This piece ends a toothed-belt axis and holds its driven pulley. Measure from the face that meets the axis body, the centreline and the top plane, above which nothing may rise.

- Body: two M5 threads at ±19 mm, 6.5 down; two 4 mm dowels at ±16, 18 down.
- Pulley: axis 35 out, 23.7 down; flanges 32 diameter, 21 wide, centred; hub 18 x 6 on one side. It goes in from below.
- Bearings: 19 x 6 mm, inner faces 44 apart, held by caps with 3.9 mm spigots and M3 screws 13 either side of the axis.
- Motor mount, on one side: four M4 screws, 49 x 16 pattern about the axis.
- Two buffer stops: M4, ±25, 39.5 down.
- Pulley cover, below: M3 at 11 and 52 out, ±16.5.

The belt pulls with 540 N; a buffer hit averages 310 N. Three a year.

The bearings must line up, so one 19 mm bore is reamed straight through the block. Bearings and cap spigots set the width of 64 mm. I mill the head from solid 6061: at three a year a casting would need a pattern and the same machining afterwards.

The pulley's room is cut from below, 24 mm wide and 36 mm deep. It leaves a 7 mm roof, 0.7 mm above the flanges, and is open toward the body for the belt. A wider step, 35 mm across and 29.5 mm deep, takes the hub. At 43 mm high, the block covers the pulley's lowest point by 3.3 mm.

The M5 screws enter from the outer end through deep counterbores that leave 20 mm of metal under their heads. They pass above the bearing bore. Dowels set the position, so the screws only clamp. The block is 80 mm long and anodised black.

The part in CadQuery (millimetres):

```python
"""Drive head."""

from math import radians, tan
import cadquery as cq

BODY_H = 24
PORT_Y, PORT_Z, KEY_Y, KEY_Z = 19, -6.5, 16, -18  # screws and dowels between body and heads
BLOCK_H = 13
DRIVE_LENGTH = 80
HEAD_W = 64
HEAD_H = 43
HEAD_R = 3
HEAD_GRIP = 20
PULLEY_X, POCKET_W, POCKET_END, POCKET_DEPTH, POCKET_R = 35, 24, 54.5, 36, 6.5
HUB_ROOM, HUB_ROOM_W, HUB_ROOM_DEPTH, HUB_ROOM_R = 25, 35, 29.5, 5.5  # for the pulley's hub
PULLEY_D = 24.6
BELT_T = 1
CARRIAGE_TOP = -BODY_H - BLOCK_H
SHAFT_Z = CARRIAGE_TOP + BELT_T + PULLEY_D / 2
BEARING_D = 19
CAP_SCREW = 13
COVER_SCREWS = [(x, y) for x in (11, 52) for y in (-16.5, 16.5)]
BUFFER_Y = 25
BUFFER_Z = -39.5
STOP_THREAD = 4
STOP_STUD = 8
MOUNT_SCREWS = [(x, y) for x in (-24.5, 24.5) for y in (-8, 8)]
UP = (0, 0, 1)
EAST = (1, 0, 0)
WEST = (-1, 0, 0)
NORTH = (0, 1, 0)
COARSE = {3: 0.5, 4: 0.7, 5: 0.8, 6: 1, 8: 1.25}
CLEAR = {3: 3.4, 4: 4.5, 5: 5.5, 6: 6.6, 8: 9}
LEAD_IN, DRILL_POINT = 0.4, 140
DOWEL_FREE = 4.03


class Bore:
    def __init__(self, kind, d, depth, at, way, through=False, lead=0):
        self.kind, self.d, self.depth = kind, d, depth
        self.at, self.way = cq.Vector(at), cq.Vector(way)
        self.through, self.lead = through, lead


def pilot_of(hole):
    """Diameter and full depth of the drilled hole under a thread or a reamed seat."""
    if hole.kind == "tap":
        return hole.d - COARSE[hole.d], hole.depth + 2.5 * COARSE[hole.d] * (not hole.through)
    if hole.kind == "ream":
        return round(hole.d - (0.2 if hole.d > 5 else 0.1), 1), hole.depth + (not hole.through)
    return hole.d, hole.depth


def through_seat(d, length, at, way):
    """One reamed hole for two bearings, with a lead-in at each end."""
    far_end = cq.Vector(at) + cq.Vector(way) * length
    return [Bore("ream", d, length, at, way, True, LEAD_IN), Bore("mouth", d, LEAD_IN, far_end, cq.Vector(way) * -1, True, LEAD_IN)]


def cut_holes(body, holes):
    for hole in holes:
        d, depth = pilot_of(hole)
        body = body.cut(cq.Solid.makeCylinder(hole.d / 2, hole.depth, hole.at, hole.way))
        if hole.lead:
            body = body.cut(cq.Solid.makeCone(hole.d / 2 + hole.lead, hole.d / 2, hole.lead, hole.at, hole.way))
        if depth > hole.depth:
            body = body.cut(cq.Solid.makeCylinder(d / 2, depth, hole.at, hole.way))
        if not hole.through and hole.kind != "sink":
            tip = d / 2 / tan(radians(DRILL_POINT / 2))
            body = body.cut(cq.Solid.makeCone(d / 2, 0, tip, hole.at + hole.way * depth, hole.way))
    return body


def head_holes(length):
    """x = 0 is the face that meets the body."""
    side = HEAD_W / 2
    holes = through_seat(BEARING_D, HEAD_W, (PULLEY_X, -side, SHAFT_Z), NORTH)
    for y in (-1, 1):
        holes += [Bore("tap", 3, 8, (PULLEY_X + x * CAP_SCREW, y * side, SHAFT_Z), (0, -y, 0)) for x in (-1, 1)]
        holes += [Bore("drill", CLEAR[5], HEAD_GRIP + 1, (0, y * PORT_Y, PORT_Z), EAST, True), Bore("sink", 9.5, length - HEAD_GRIP, (length, y * PORT_Y, PORT_Z), WEST),
                  Bore("ream", DOWEL_FREE, 7, (0, y * KEY_Y, KEY_Z), EAST, lead=LEAD_IN), Bore("tap", STOP_THREAD, STOP_STUD + 1.5, (0, y * BUFFER_Y, BUFFER_Z), EAST)]
    holes += [Bore("tap", 3, 7.5, (x, y, -HEAD_H), UP) for x, y in COVER_SCREWS]
    return holes + [Bore("tap", 4, 9, (PULLEY_X + x, -side, SHAFT_Z + z), NORTH) for x, z in MOUNT_SCREWS]


def head_pocket(end, length, width, r, depth):
    """Room with rounded corners, open at the underside, that reaches to x = end."""
    return (
        cq.Workplane("XY", origin=(end - length / 2, 0, -HEAD_H))
        .box(length, width, depth, centered=(True, True, False))
        .edges("|Z")
        .fillet(r)
    )


head = (
    cq.Workplane("XY", origin=(0, 0, -HEAD_H))
    .box(DRIVE_LENGTH, HEAD_W, HEAD_H, centered=(False, True, False))
    .edges("|Z and >X")
    .fillet(HEAD_R)
    # the rooms for the pulley and its hub; the first is open toward the body
    .cut(head_pocket(POCKET_END, POCKET_END + 2 * POCKET_R, POCKET_W, POCKET_R, POCKET_DEPTH))
    .cut(head_pocket(PULLEY_X + HUB_ROOM / 2, HUB_ROOM, HUB_ROOM_W, HUB_ROOM_R, HUB_ROOM_DEPTH))
)

result = cut_holes(head, head_holes(DRIVE_LENGTH))
```
